Crews fit and remove a drone's arms by hand, with a threaded ring on each arm.

- Datum: the end face of the hub's socket; distances run outward along the arm.
- The socket has a male M42 × 1.5 thread from −11 to 0. Behind it is a relief, 39.8 mm across, from −14 to −11, with an O-ring of 1.5 mm cord that the ring must squeeze to stop it shaking loose. A 46 mm shoulder stands at −14.
- The arm's flange, 40 mm across, lies from 0 to 3. Then come a neck of 35 mm to 8, and the tube, 36 mm.
- The ring must pull the flange home, push the arm out when unscrewed, and stay on the arm.
- Arm bending of 26 N m tries to lift the flange.
- Bare or gloved hands, rain, grit.
- 360 a year, fitted before the tube is joined to the neck.

Pulling and pushing are done by one lip, 4.5 mm thick with a 35.3 mm bore. Inward it bears on the flange. Outward it meets the tube's end after 0.5 mm and jacks the arm out. As the tube is wider than the bore, the ring is captive.

If the flange alone held the arm, 26 N m over its 20 mm radius would pull with 1,300 N. Sheared round a 42.2 mm circle, the lip sees about 2 MPa on average.

The thread is 10 mm long, over six turns. The mouth in front of it is plain, 42.2 mm across, and leaves 1.2 mm for the 1.5 mm cord, so the O-ring drags on it all round.

It is turned from thick aluminium tube and anodised, which hardens the surface against grit. The outside, 53 mm across and 21 mm long with 3 mm rounded edges, fits a hand, but on a smooth ring wet or gloved fingers can slip before the flange is tight, or fail to free the arm. So the 15 mm between the rounded edges have a coarse straight knurl: 104 grooves at 1.6 mm pitch, 0.6 mm deep, rolled before anodising. The 53 mm are measured over its crests, which stay 0.4 mm wide to spare bare fingers.

The part in CadQuery (millimetres):

```python
"""Collar."""

import cadquery as cq

SOCKET_STUB_L = 40
SOCKET_L = 54
THREAD_D = 42
RELIEF_W = 3
FLANGE_T = 3
COLLAR_D, COLLAR_L, COLLAR_EDGE, COLLAR_MOUTH, COLLAR_BORE, COLLAR_GAP = 53, 21, 3, 42.2, 35.3, 0.5
KNURL_GROOVES, KNURL_DEPTH = 104, 0.6  # a pitch of 1.6
COLLAR_X = SOCKET_STUB_L + COLLAR_GAP - SOCKET_L  # its mouth, from the socket's nose
COLLAR_THREAD = (COLLAR_X + RELIEF_W + COLLAR_GAP, 0)

outer, mouth, thread, end = COLLAR_D / 2, COLLAR_MOUTH / 2, THREAD_D / 2, COLLAR_X + COLLAR_L
collar = (
    cq.Workplane("XY")
    .moveTo(COLLAR_X, mouth + 0.5)
    .lineTo(COLLAR_X, outer - COLLAR_EDGE)
    .tangentArcPoint((COLLAR_EDGE, COLLAR_EDGE))
    .lineTo(end - COLLAR_EDGE, outer)
    .tangentArcPoint((COLLAR_EDGE, -COLLAR_EDGE))
    .lineTo(end, COLLAR_BORE / 2)
    .lineTo(FLANGE_T, COLLAR_BORE / 2)
    .lineTo(FLANGE_T, mouth)
    .lineTo(0, mouth)
    .lineTo(0, thread)
    .lineTo(COLLAR_THREAD[0], thread)
    .lineTo(COLLAR_THREAD[0], mouth)
    .lineTo(COLLAR_X + 0.5, mouth)
    .close()
    .revolve(360, (0, 0, 0), (1, 0, 0))
)
knurl = (  # straight knurl between the rounded edges, for wet or gloved hands
    cq.Workplane("YZ")
    .workplane(offset=COLLAR_X + COLLAR_EDGE)
    .polarArray(outer, 0, 360, KNURL_GROOVES)
    .polygon(4, 2 * KNURL_DEPTH)
    .extrude(COLLAR_L - 2 * COLLAR_EDGE)
)

result = collar.cut(knurl)
```
